Design the frame of a worn artificial hand, 300 a year, which ties four fingers, their drives and the thumb to the wrist. In mm from the wrist axis at the hand's base (x thumbward, y backward, z fingerward), finger pivots lie at (29.5, 4, 93), (6, 6, 93), (-16, 5, 90) and (-38.5, 2, 83), fanned 0, 1.5, 5 and 9°, the first twisted 7°. Each knuckle's 10 mm tang seats 6 below and 7 behind its pivot; each drive, 13.4 wide, pushes up with 180 N on a face 14.5 below, its back 4.45 behind. The wrist plate meets z = 3 with a 10 mm spigot. The thumb's 14 mm barrel, z 7.1 to 20.5, turns on a 4 mm shaft at (19, -21) against a sprung 4 mm roller. A circuit board lies at y = 15.5, with covers front and back; a 440 N bag hangs 20 mm before the knuckles.

Every force in the hand meets here, and weight counts, so I mill it from 7075 billet and anodise it against sweat.

A bridge 8.5 mm high and 17.5 mm deep runs under the knuckles. Its top and underside have a land square to each finger, so tangs and drives both seat flat. Notches behind take the tangs, each with a tapped M3 hole.

Below the bridge, a web only 2.5 mm thick at its thinnest leaves room for drives in front and board behind. Ribs between the drives bring it to 8.5 mm, which stiffens it against the bag, whose pull in front of the web bends it backward. Only the one between ring and little finger runs from bridge to foot. The one between middle and ring finger stops at z = 17, above a window for the wrist's leads, and the one between index and middle finger at z = 35.5, above a bay for the thumb's leads, where the web is 2.5 mm thick again and has a window too. Cross ribs stay where the drives screw on.

The foot carries the 10 mm pilot bore and four M3 holes for the wrist plate. Two lugs hold the thumb's shaft above and below its barrel with 0.1 mm of play at each, and a bore behind takes the roller's spring. Inside corners of the pockets have a 2.2 mm radius, so a 4 mm cutter reaches them.

The part in FreeCAD (millimetres):

```python
"""Chassis."""

import math
import FreeCAD as App
import Part
from FreeCAD import Vector

BREAK = 0.3  # lead-in chamfers
FINGERS = {  # knuckle, fan, first segment, outer segment
    "index": ((29.5, 4, 93), 0, 43, 46),
    "middle": ((6, 6, 93), 1.5, 43, 54),
    "ring": ((-16, 5, 90), 5, 43, 46),
    "little": ((-38.5, 2, 83), 9, 36, 38),
}
INDEX_TURN = 7  # about its own length, so that it draws up to the middle finger as they close
BRIDGE_TOP, BRIDGE_UNDER = -6, -14.5
TANG_Y = 7
TANG_SCREW_Z = -10
TANG_TAPPED = 8
SCREW_Y, BLOCK_TOP = -12.6, -56  # from the knuckle pivot
MODULE = 0.3
FINGER_GEARS = (15, 54)
CENTRES = MODULE * sum(FINGER_GEARS) / 2
BLOCK_HALF, BLOCK_BACK = 6.7, CENTRES + 6.7
HOUSING_H = BRIDGE_UNDER - BLOCK_TOP
EARS = [(7.4, 29), (-7.4, 8)]
EAR_R = 2.4
WIRE_WINDOW = (10.2, 7.5)
SWING_AXIS = (19, -21)
BRACKET_UNDER, BRACKET_TOP, BARREL_R = 7.1, 20.5, 7
SHAFT_FREE = 4.03
SHAFT_SCREW, SHAFT_SCREW_Z = 2, 5
STOP_PIN_TIGHT = 2.48
STOP_R = 4.5
DETENT_Z = 14.5
ROLLER_LENGTH = 6
ROLLER_SLOT = 4.2
ROLLER_SLOT_DEPTH = 4.2
DETENT_BORE = 5.15
DETENT_THREAD = 6
DETENT_TAPPED = 8
WEB_FRONT, WEB_BACK, BRIDGE_FRONT, BRIDGE_BACK = 11, 13.5, -2, 15.5
RIB_FRONT, SEAT_PLAY, SEAT_END = 5, 0.3, -11.5  # ribs stand between the drives' seats; the lead bay cuts off the foot of the one between index and middle
LEAD_BAY = (1.8, 60, 24, 35.5, 5.7)  # for the thumb's leads
BRIDGE_LAND, BRIDGE_END, BRIDGE_BLEND, INSIDE_R = 8.8, 7, 6.5, 2.2
PLATE_TOP, FOOT_TOP, FOOT_LEFT = 3, 8, -14
LUG_R, LUG_TOP, LUG_PLAY = 5, 24, 0.1
COLUMN_LEFT, COLUMN_RIGHT, COLUMN_FRONT = SWING_AXIS[0] - LUG_R, SWING_AXIS[0] + LUG_R, SWING_AXIS[1] + BARREL_R + 0.3
WEB = [(-42, 36, 6), (-33, 22, 10), (-23, 9, 6), (FOOT_LEFT, PLATE_TOP), (COLUMN_RIGHT, PLATE_TOP), (COLUMN_RIGHT, 13, 8),
       (33, 30, 10), (40.5, 65, 10)]
WEB_WINDOWS = [(-18, 1, FOOT_TOP, 17), (COLUMN_LEFT, COLUMN_RIGHT, LUG_TOP, 31)]
FOOT_CORNER, FOOT_CORNER_TOP = [(17, 16), (22, 5, 8), (22, -9, 5.2), (27, -14), (27, 16)], 7
COVER_SCREWS = [(17.5, 73), (-25, 65), (6, 12.5)]
WRIST_SCREWS = [(x, y) for x in (-7.5, 7.5) for y in (-7.5, 7.5)]
FOOT_PILOT = 10
FOOT_TAPPED = 9.2
FOOT_DRILLED = 10.2
BOARD_SCREWS = [(-27.5, 26), (24.5, 48.5), (-16.5, 50), (6.5, 33)]
POST_D = 4.6

KNUCKLES = [App.Placement(Vector(*at), App.Rotation(Vector(0, 1, 0), -fan)
                          * App.Rotation(Vector(0, 0, 1), -INDEX_TURN * (name == "index")))
            for name, (at, fan, _, _) in FINGERS.items()]
DRIVES = [f * App.Placement(Vector(0, SCREW_Y, BLOCK_TOP), App.Rotation()) for f in KNUCKLES]


def closed(turns):
    """A face from turns (entry, middle, exit), joined by straight lines."""
    edges = []
    for (a, middle, b), following in zip(turns, turns[1:] + turns[:1]):
        if (a - b).Length > 1e-6:
            edges.append(Part.Arc(a, middle, b).toShape())
        if (following[0] - b).Length > 1e-6:
            edges.append(Part.LineSegment(b, following[0]).toShape())
    return Part.Face(Part.Wire(edges))


def outline(corners):
    """A polygon with filleted corners."""
    points, turns = [Vector(c[0], c[1], 0) for c in corners], []
    for k, (p, corner) in enumerate(zip(points, corners)):
        r = corner[2] if len(corner) > 2 else 0
        u, v = (points[k - 1] - p).normalize(), (points[(k + 1) % len(points)] - p).normalize()
        half = math.acos(max(u.dot(v), -1)) / 2
        run = r / math.tan(half)
        turns.append((p + u * run, p + (u + v).normalize() * (r / math.sin(half) - r), p + v * run) if run > 1e-3 else (p, p, p))
    return closed(turns)


def belt(circles):
    """What a belt encloses that runs anticlockwise round the circles."""
    leaving = [math.atan2(b[1] - a[1], b[0] - a[0]) - math.acos((a[2] - b[2]) / math.dist(a[:2], b[:2]))
               for a, b in zip(circles, circles[1:] + circles[:1])]
    turns = []
    for k, (x, y, r) in enumerate(circles):
        wrap = (leaving[k] - leaving[k - 1]) % math.tau
        turns.append([Vector(x + r * math.cos(t), y + r * math.sin(t), 0) for t in (leaving[k - 1] + wrap * f for f in (0, 0.5, 1))])
    return closed(turns)


def bar(a, b, width):
    return belt([(*a, width / 2), (*b, width / 2)])


def disc(centre, d):
    return Part.Face(Part.Wire(Part.makeCircle(d / 2, Vector(*centre, 0))))


def panel(a0, a1, b0, b1, r=0):
    return outline([(a0, b0, r), (a1, b0, r), (a1, b1, r), (a0, b1, r)])


def along_y(profile, y0, y1, at=App.Placement()):
    """Stands a profile up in the xz plane of a place, from y0 to y1."""
    upright = App.Placement(Vector(0, y1, 0), App.Rotation(Vector(1, 0, 0), 90))
    return profile.extrude(Vector(0, 0, y1 - y0)).transformed((at * upright).toMatrix())


def along_z(profile, z0, z1):
    return profile.translated(Vector(0, 0, z0)).extrude(Vector(0, 0, z1 - z0))


def lead_in(centre, d, z):
    """The chamfer at the lower mouth of a bore along z."""
    return Part.makeCone(d / 2 + BREAK, d / 2 - BREAK / 2, 1.5 * BREAK, Vector(*centre, z))


def xz(frame, x, z):
    at = frame.multVec(Vector(x, 0, z))
    return at.x, at.z


def knuckle_line(z, end=BRIDGE_END):
    """From the index side to the little finger's: a land square to each finger, at z from its pivot."""
    corners = [(*xz(f, x, z), BRIDGE_BLEND) for f in KNUCKLES for x in (BRIDGE_LAND, -BRIDGE_LAND)]
    return [xz(KNUCKLES[0], end, z), *corners[1:-1], xz(KNUCKLES[-1], -end, z)]


def knuckle_seat():
    """From a knuckle's pivot: the notch for its tang, and the window for the motor's leads."""
    wide, high = WIRE_WINDOW
    return (panel(-wide / 2, wide / 2, BRIDGE_UNDER - high + 1, 0, INSIDE_R),
            panel(-wide / 2, wide / 2, BRIDGE_UNDER - high, BRIDGE_UNDER, INSIDE_R))


def between_ribs(k, reach, z0, z1):
    """A pocket behind drive k; the outer two run out at the web's edge."""
    return panel(-20 if k == 3 else -reach, 20 if k == 0 else reach, z0, z1, INSIDE_R)


def drive_seat(k):
    ears = [bar((0, z), (x, z), 2 * (EAR_R + SEAT_PLAY)) for x, z in EARS]
    return [along_y(profile, 0, BLOCK_BACK, DRIVES[k])
            for profile in [between_ribs(k, BLOCK_HALF + SEAT_PLAY, SEAT_END, HOUSING_H), *ears]]


def web_pockets(k):
    """They leave a cross rib under each of the housing's ears."""
    edges = [SEAT_END + 0.5, *(z + side * (EAR_R + 0.8) for _, z in EARS[::-1] for side in (-1, 1)), HOUSING_H]
    at, fan = DRIVES[k].multVec(Vector(0, BLOCK_BACK, 0)), list(FINGERS.values())[k][1]
    place = App.Placement(Vector(at.x, 0, at.z), App.Rotation(Vector(0, 1, 0), -fan))
    return [along_y(between_ribs(k, BLOCK_HALF - 0.2, *span), 0, WEB_FRONT, place) for span in zip(edges[::2], edges[1::2])]


def roller_slot():
    return bar(*((SWING_AXIS[0], DETENT_Z + side * (ROLLER_LENGTH - 1) / 2) for side in (-1, 1)), ROLLER_SLOT)


top, under = knuckle_line(BRIDGE_TOP), knuckle_line(BRIDGE_UNDER)
web_top = knuckle_line((BRIDGE_TOP + BRIDGE_UNDER) / 2)  # the web ends inside the bridge
lug = belt([(*SWING_AXIS, LUG_R), (COLUMN_RIGHT, WEB_FRONT, 0), (COLUMN_LEFT, WEB_FRONT, 0)])
foot = [(FOOT_LEFT, PLATE_TOP), (COLUMN_RIGHT, PLATE_TOP), (COLUMN_RIGHT, LUG_TOP), (COLUMN_LEFT, LUG_TOP),
        (COLUMN_LEFT, FOOT_TOP, 5.3), (FOOT_LEFT, FOOT_TOP)]
notch, lead_window = knuckle_seat()

# Web, with the seats of the drives
part = along_y(outline([*web_top, under[-1], *WEB, under[0]]), RIB_FRONT, WEB_BACK)
part = part.cut(along_y(panel(*LEAD_BAY), 0, WEB_FRONT))
for k in range(len(DRIVES)):
    for pocket in drive_seat(k) + web_pockets(k):
        part = part.cut(pocket)
part = part.removeSplitter()

# Bridge, foot, lugs and board posts
solids = [
    along_y(outline(top + under[::-1]), BRIDGE_FRONT, BRIDGE_BACK),
    along_y(outline(foot), COLUMN_FRONT, WEB_FRONT),
    along_z(lug, PLATE_TOP, BRACKET_UNDER - LUG_PLAY),
    along_z(lug, BRACKET_TOP + LUG_PLAY, LUG_TOP),
]
for place in BOARD_SCREWS:
    solids.append(along_y(disc(place, POST_D), WEB_BACK, BRIDGE_BACK))
for solid in solids:
    part = part.fuse(solid).removeSplitter()

# Openings and holes
cuts = [along_z(outline(FOOT_CORNER), PLATE_TOP, FOOT_CORNER_TOP)]
for knuckle, drive in zip(KNUCKLES, DRIVES):
    cuts.append(along_y(lead_window, 0, 20, knuckle))
    cuts.append(along_y(notch, TANG_Y, 20, knuckle))
    cuts.append(along_y(disc((0, TANG_SCREW_Z), 2.5), -20, TANG_Y, knuckle))
    cuts.append(along_y(disc((0, TANG_SCREW_Z), 3), TANG_Y - TANG_TAPPED, TANG_Y, knuckle))
    for ear in EARS:
        cuts.append(along_y(disc(ear, 2), BLOCK_BACK, 30, drive))
for window in WEB_WINDOWS:
    cuts.append(along_y(panel(*window, INSIDE_R), RIB_FRONT, WEB_BACK))
for place in BOARD_SCREWS:
    cuts.append(along_y(disc(place, 2), 0, BRIDGE_BACK))
for place in COVER_SCREWS:
    cuts.append(along_y(disc(place, 2.5), RIB_FRONT, WEB_BACK))
cuts += [
    along_y(roller_slot(), COLUMN_FRONT, COLUMN_FRONT + ROLLER_SLOT_DEPTH),
    along_y(disc((SWING_AXIS[0], DETENT_Z), DETENT_BORE), COLUMN_FRONT, WEB_BACK),
    along_y(disc((SWING_AXIS[0], DETENT_Z), DETENT_THREAD), WEB_BACK - DETENT_TAPPED, WEB_BACK),
    along_z(disc(SWING_AXIS, SHAFT_FREE), PLATE_TOP, LUG_TOP),
    along_y(disc((SWING_AXIS[0], SHAFT_SCREW_Z), SHAFT_SCREW), SWING_AXIS[1] - LUG_R, SWING_AXIS[1]),
    along_z(disc((SWING_AXIS[0], SWING_AXIS[1] + STOP_R), STOP_PIN_TIGHT), PLATE_TOP, BRACKET_UNDER),
    along_z(disc((0, 0), FOOT_PILOT), PLATE_TOP, FOOT_TOP),
]
for place in WRIST_SCREWS:
    cuts.append(along_z(disc(place, 3), PLATE_TOP, FOOT_TAPPED))
    cuts.append(along_z(disc(place, 2.5), PLATE_TOP, FOOT_DRILLED))
cuts.append(lead_in(SWING_AXIS, SHAFT_FREE, PLATE_TOP))
cuts.append(lead_in((0, 0), FOOT_PILOT, PLATE_TOP))
for tool in cuts:
    part = part.cut(tool)

result = part.removeSplitter()
Part.show(result)
```
